Sheets like this one, stacked 160 mm high, form the stator of an eight-pole servo motor and also the middle of its body, open to the air.

Requirements, measured from the shaft axis:
- A rotor 118 mm across turns inside, with 1 mm of air all round. Its field peaks near 0.9 T and alternates at 200 Hz in the stator at full speed.
- The winding needs 36 equal slots. Each holds two coil sides of 55 and 59 mm² and 0.5 mm of insulation at the walls.
- Four M10 screws pass at (86, 53.5) and its quarter turns. Two of them carry sleeves of 13 mm outside diameter.
- The body stays within a 200 mm square. Screws with 18 mm heads run past it at 107.5 mm on the diagonals.
- 160 mm of stack for each of 6,000 motors a year.

At 200 Hz eddy currents matter, so I choose 0.35 mm M270-35A, which takes 457 sheets a stack. That is 2.7 million a year, and only a progressive die makes sense.

The slot pitch at the 120 mm bore is 10.5 mm. Parallel teeth 5.2 mm wide carry 0.9 × 10.5/5.2 = 1.8 T at their peak, and the rest of the pitch goes to the slots. The slots run to 84 mm radius, with 3 mm mouths.

The outline is 192 mm square, which leaves 12 mm of yoke at the flats. Half a pole's flux loads it to 0.9 × 120/8/12 = 1.1 T. The corners are cut back to 65 mm with 10 mm root radii. That keeps 12 mm of yoke on the diagonal and gives each passing screw 11 mm of clear radius.

All four screw holes are 13.2 mm, so every sheet takes the sleeves in either pair. The thinnest web outside a hole is 3.4 mm.

The model, in FreeCAD:

```python
"""Stator lamination."""

import math

import FreeCAD as App
import Part
from FreeCAD import Vector

SIDE = 192
RECESS, LOBE_R, RECESS_R = 65, 8, 10  # corner recesses that let a key reach the flange bolts
TIE_AT = (86, 53.5)
SLEEVE_D = 13
SHEET = 0.35
BORE, SLOTS, TOOTH, SLOT_MOUTH, SLOT_R = 120, 36, 5.2, 3, 2
SLOT_PITCH = 360 / SLOTS
LAMINATION_HOLE = SLEEVE_D + 0.2
SLOT_NECK = 61
SLOT_SHOULDER = 62
SLOT_BOTTOM = 84

Z = Vector(0, 0, 1)


def turned(point, angle):
    c, s = math.cos(math.radians(angle)), math.sin(math.radians(angle))
    return (point[0] * c - point[1] * s, point[0] * s + point[1] * c)


def around(point, count):
    return [turned(point, 360 * k / count) for k in range(count)]


TIES = around(TIE_AT, 4)
SLOT_ANGLES = [SLOT_PITCH * (k + 0.5) for k in range(SLOTS)]


def profile(points):
    """A face through corners (x, y) or (x, y, radius)."""
    corners = [Vector(p[0], p[1], 0) for p in points]
    bends = []  # start, middle and end of each corner
    for i, (x, y, *radius) in enumerate(points):
        corner = corners[i]
        if not radius:
            bends.append((corner, None, corner))
            continue
        r = radius[0]
        back = (corners[i - 1] - corner).normalize()
        ahead = (corners[(i + 1) % len(corners)] - corner).normalize()
        half = back.getAngle(ahead) / 2
        setback = r / math.tan(half)
        middle = corner + (back + ahead).normalize() * (r / math.sin(half) - r)
        bends.append((corner + back * setback, middle, corner + ahead * setback))

    edges = []
    for i, (start, middle, end) in enumerate(bends):
        edges.append(Part.LineSegment(bends[i - 1][2], start).toShape())
        if middle is not None:
            edges.append(Part.Arc(start, middle, end).toShape())
    return Part.Face(Part.Wire(edges))


def stack_corners():
    half = SIDE / 2
    quarter = [(half, RECESS, LOBE_R), (RECESS, RECESS, RECESS_R), (RECESS, half, LOBE_R)]
    return [(*turned(p, 90 * k), p[2]) for k in range(4) for p in quarter]


def slot_half(radius):
    """Half the width of a slot between parallel teeth."""
    angle = math.radians(SLOT_PITCH / 2)
    return radius * math.tan(angle) - TOOTH / 2 / math.cos(angle)


def mirrored(half):
    return [(x, -y, *r) for x, y, *r in half] + half[::-1]


def slot_corners():
    return mirrored([
        (BORE / 2 - 1, SLOT_MOUTH / 2),
        (SLOT_NECK, SLOT_MOUTH / 2),
        (SLOT_SHOULDER, slot_half(SLOT_SHOULDER)),
        (SLOT_BOTTOM, slot_half(SLOT_BOTTOM), SLOT_R),
    ])


sheet = profile(stack_corners()).extrude(Z * SHEET)

# The seam of the bore lies in a slot mouth, so every tooth tip is one face
bore = Part.makeCylinder(BORE / 2, SHEET).rotated(Vector(0, 0, 0), Z, SLOT_ANGLES[0])
slot = profile(slot_corners()).extrude(Z * SHEET)
slots = [slot.rotated(Vector(0, 0, 0), Z, angle) for angle in SLOT_ANGLES]
ties = [Part.makeCylinder(LAMINATION_HOLE / 2, SHEET, Vector(x, y, 0)) for x, y in TIES]

result = sheet.cut([bore] + slots + ties).removeSplitter()
Part.show(result)
```
